- Two of these hang a toy's cradle on its wheel axle, one at each end. 40,000 a year.
- Datum: the axle's centreline; heights up, y fore and aft.
- Axle: 2 mm steel, turning at up to 950 rpm, dry. Each plate carries at most half of a 106 g toy, 0.52 N.
- Deck: 2.5 mm thick, top face 24.8 mm below the axle, with two tenons 8 mm wide at y = ±9.
- Gears: the motor is mounted on the deck, and its 10-tooth pinion drives a 58-tooth gear on the axle. Their centres are 17.2 mm apart and may be 0.2 mm out either way, the axle's play in its holes included.
- Upper strip: 2.5 mm thick, top face 19.5 mm above the axle, with one tenon 8 mm wide at y = 0.
- All tenons are 2.2 mm long and slit for a 2.3 mm screw with a 5 mm washer head, driven from outside.
- Room: the cradle rocks over the floor, so stay inside a 46 mm radius about the axle.
- Handled by children indoors.

At 0.52 N on a 2 mm axle, a 2.5 mm thick plate sees 0.52 / (2 × 2.5) = 0.1 MPa. Plywood can be its own bearing at that pressure, so the axle runs in a plain 2.2 mm hole and no bush is needed. A laser cuts hole, mortises and outline in one set-up, which keeps the gear centres true to the deck.

The three mortises are 8.2 × 2.5 mm: snug across the sheet, 0.2 mm free along it. The screw's 5 mm head spans the 2.5 mm opening and bears on the wood above and below.

The plate is 36 mm wide at the deck, which leaves nearly 5 mm outside each lower mortise. It narrows to 18 mm from the axle up, where only one mortise has to fit, through curves of 14 mm radius. The lower corners, rounded to 2.5 mm, lie 45.4 mm from the axle, inside the 46 mm allowed.

CAD program (CadQuery, mm):

```python
"""Side plate, drawn flat about the axle's centre: x runs fore and aft (the brief's y) and y runs up.

FLOOR in a name means the deck. AXLE_Z, MOTOR_Z and FLOOR_Z are heights above the ground; all other heights are from the axle.
"""

import math
import cadquery as cq

PLY = 2.5  # the shop sets this to each batch of sheet as measured, so that the mortises stay snug
TENON = 8
MORTISE_PLAY = 0.2  # along the mortise; across it the sheet is snug
CORNER = 2.5
WHEEL_D = 100
AXLE_Z = WHEEL_D / 2
MODULE = 0.5
PINION_TEETH = 10
GEAR_TEETH = 58
PINION_SHIFT = 0.3  # against undercut
MESH_ROOM = 0.05  # the teeth run from 0.2 under these centres to 0.2 over; the axle's play takes 0.1 of that each way
CENTRES = MODULE * ((PINION_TEETH + GEAR_TEETH) / 2 + PINION_SHIFT) + MESH_ROOM
AXLE_D = 2
AXLE_HOLE = AXLE_D + 0.2
MOTOR_FLATS = 15.1
MESH_ANGLE = 11  # the motor lies this far behind the plumb line from the axle
MOTOR_Z = AXLE_Z - CENTRES * math.cos(math.radians(MESH_ANGLE))
CAN_GAP = 0.4  # between the motor's can and the deck
PLATE_TOP, PLATE_BOTTOM = 22, -42.5
PLATE_NECK, CRADLE_W = 18, 36
PLATE_FLARE = (-11, -20.5)
FLARE_R = 14
FLOOR_Z = MOTOR_Z - MOTOR_FLATS / 2 - CAN_GAP
FLOOR_TOP = FLOOR_Z - AXLE_Z
FLOOR_TENON_Y = 9
STRIP_TOP = 19.5


def both_halves(corners):
    """The corners of a right half, from the bottom up, and their mirror images."""
    return corners + [(-x, y) for x, y in reversed(corners)]


PLATE_MORTISES = [(0, STRIP_TOP - PLY / 2), (-FLOOR_TENON_Y, FLOOR_TOP - PLY / 2), (FLOOR_TENON_Y, FLOOR_TOP - PLY / 2)]

outline = both_halves([(CRADLE_W / 2, PLATE_BOTTOM), (CRADLE_W / 2, PLATE_FLARE[1]),
                       (PLATE_NECK / 2, PLATE_FLARE[0]), (PLATE_NECK / 2, PLATE_TOP)])
plate = (
    cq.Workplane("XY")
    .polyline(outline).close()
    .extrude(PLY)
    .edges("|Z").edges("not(<Y or >Y)").fillet(FLARE_R)
    .edges("|Z").edges("<Y or >Y").fillet(CORNER)
    .faces(">Z").workplane(origin=(0, 0, 0))
    .hole(AXLE_HOLE)
    .pushPoints(PLATE_MORTISES)
    .rect(TENON + MORTISE_PLAY, PLY)
    .cutThruAll()
)

result = plate
```
